Three gears slide as one cluster on the first shaft of a boring mill's gearbox. Design the smallest, with 22 teeth, module 3, which also carries the other two. Yearly need: 20.

It meshes with a 58-tooth wheel, 25 wide, and enters it rear face first with the shafts standing. The shaft is an ISO 14 spline, 8 x 36 x 40, centred on the 36.

From the pinion's rear face, the second gear covers 28 to 53, and the third, with its shifting collar, 53 to 126. Both have 52 bores with two flats 48 apart, and must sit fast and pass on their torque. The cluster shifts 54 each way in a room 250 long.

At 15 kW the shaft brings 98 x 54/35 = 151 N m at 946 rpm. In a jam the motor can reach 250 N m, which makes 386 here. Oil is sprayed on the teeth.

With 22 teeth of module 3 the root circle is only 58.5 mm. Pressed onto a 52 mm sleeve, such a pinion would keep 3.25 mm under its teeth. So pinion and sleeve are one piece, and the two larger gears are pressed on.

The rim is 25 mm wide like its mate's. Only the rear ends of the teeth are pointed, as only they lead into mesh. At full power the teeth carry 151 / 0.033 = 4.6 kN, or 4,600 / (23.5 x 3 x 0.33) = 200 N/mm² at the root; a jam brings about 500. 20MnCr5, case hardened, suits both that and the sliding ends.

The sleeve is 52.04 mm across, a press fit in the 52 mm bores. Its flats carry the torque without keys, which the 6 mm of wall over the splines couldn't hold. They stop 28 mm from the rear face, and this shoulder locates the second gear.

The model, in FreeCAD:

```python
"""First low pinion."""

import math
import FreeCAD as App
import Part
from FreeCAD import Vector

UP = Vector(0, 0, 1)
SIDES = (-1, 1)
PLAY = 0.05  # ways and running fits
LARGE_TIGHT = 0.04  # a shaft's or sleeve's excess over a pressed hub, from 48 up
BACKLASH = 0.12
FIRST_PAIRS = [(22, 58), (33, 47), (27, 53)]
MODULE = 3
FINAL_W = 40
RIMS = {"first": (25, 25, 25), "second": (36, 16, 25), "final": (FINAL_W, FINAL_W)}  # by their loads; two neighbours together are narrower than a shift
RIM_GAPS = {"first": 3, "second": 3, "final": 6}
TOOTH_RIDGE, TOOTH_ROOF = 0.4, 110  # the ends of teeth that slide into mesh are pointed: the width of the ridge, and the angle over it
COLLAR_L = 45
SLEEVES = {"first": (52, 48), "second": (52, 48), "final": (64, 58)}  # of each cluster: diameter and flats
SPLINES = {"first": (40, 36, 7), "second": (40, 36, 7), "final": (50, 46, 9)}  # ISO 14: major, minor, rib; hubs centre on the minor
SPLINE_HUBS = {name: (major + 0.3, minor, rib + PLAY) for name, (major, minor, rib) in SPLINES.items()}


def at_angle(radius, angle, z=0):
    return Vector(radius * math.cos(math.radians(angle)), radius * math.sin(math.radians(angle)), z)


def line(a, b):
    return Part.LineSegment(a, b).toShape()


def arc(a, b, c):
    return Part.Arc(a, b, c).toShape()


def involute(base, r):
    angle = math.acos(min(1, base / r))
    return math.tan(angle) - angle


def teeth(module, count):
    """The outline of a 20 degree involute gear. A flank lies on x, so two gears mesh when their x point at each other."""
    pitch = module * count / 2
    base = pitch * math.cos(math.radians(20))
    tip, root = pitch + module, pitch - 1.25 * module
    arcs = 2

    def point(r, tooth, flank):
        half = (math.pi * module / 2 - BACKLASH) / (2 * pitch) + involute(base, pitch) - involute(base, r)
        return at_angle(r, (tooth + 0.25) * 360 / count + flank * math.degrees(half))

    radii = [base + (tip - base) * (k / (2 * arcs)) ** 1.3 for k in range(2 * arcs + 1)]
    edges = []
    for tooth in range(count):
        rise = [point(r, tooth, -1) for r in radii]
        fall = [point(r, tooth, 1) for r in reversed(radii)]
        edges.append(line(point(root, tooth, -1), rise[0]))
        edges += [arc(*rise[2 * k:2 * k + 3]) for k in range(arcs)]
        edges.append(line(rise[-1], fall[0]))
        edges += [arc(*fall[2 * k:2 * k + 3]) for k in range(arcs)]
        edges.append(line(fall[-1], point(root, tooth, 1)))
        edges.append(line(point(root, tooth, 1), point(root, tooth + 1, -1)))
    return Part.Face(Part.Wire(edges))


def pointed_rim(module, count, width, ends):
    """A spur rim on z = 0 whose teeth are pointed at the lower end (-1), the upper one (1) or both."""
    pitch, slope = module * count / 2, 1 / math.tan(math.radians(TOOTH_ROOF / 2))

    def vee(r, end):
        half, face = r * math.tan(math.pi / count) - TOOTH_RIDGE / 2, width * (end > 0)
        a, b, c = Vector(r, -half, face), Vector(r, half, face), Vector(r, 0, face - end * half * slope)
        return Part.makePolygon([a, b, c, a])

    notches = [Part.makeLoft([vee(pitch + s * 1.15 * module, end) for s in SIDES], True, True) for end in ends]
    rim = teeth(module, count).extrude(UP * width)
    return rim.cut([notch.rotated(Vector(0, 0, 0), UP, (k + 0.75) * 360 / count) for notch in notches for k in range(count)])


def spline(major, minor, width, span):
    """ISO 14 straight-sided spline with eight ribs."""
    outer, inner = major / 2, minor / 2
    a_outer = math.degrees(math.asin(width / 2 / outer))
    a_inner = math.degrees(math.asin(width / 2 / inner))
    z = span[0]
    edges = []
    for k in range(8):
        a = 45 * k
        edges += [
            line(at_angle(inner, a - a_inner, z), at_angle(outer, a - a_outer, z)),
            arc(at_angle(outer, a - a_outer, z), at_angle(outer, a, z), at_angle(outer, a + a_outer, z)),
            line(at_angle(outer, a + a_outer, z), at_angle(inner, a + a_inner, z)),
            arc(at_angle(inner, a + a_inner, z), at_angle(inner, a + 22.5, z), at_angle(inner, a + 45 - a_inner, z)),
        ]
    return Part.Face(Part.Wire(edges)).extrude(UP * (span[1] - span[0]))


RIM_STARTS = {name: [sum(rims[:k]) + k * RIM_GAPS[name] for k in range(len(rims))] for name, rims in RIMS.items()}  # from a cluster's rear face
CLUSTER_L = {name: RIM_STARTS[name][-1] + rims[-1] for name, rims in RIMS.items()}
name = "first"
module = MODULE
count = FIRST_PAIRS[0][0]

(d, flats), end = SLEEVES[name], CLUSTER_L[name] + COLLAR_L
width, flats_z = RIMS[name][0], RIM_STARTS[name][1]

# the sleeve is round next to the rim and has two flats from there on
sleeve = Part.makeCylinder((d + LARGE_TIGHT) / 2, end - width, Vector(0, 0, width))
sleeve = sleeve.cut([Part.makeBox(d, 2 * d, end - flats_z, Vector(x, -d, flats_z)) for x in (-flats / 2 - d, flats / 2)])

pinion = pointed_rim(module, count, width, [-1]).fuse(sleeve)
pinion = pinion.cut(spline(*SPLINE_HUBS[name], (0, end)))

result = pinion
Part.show(result)
```
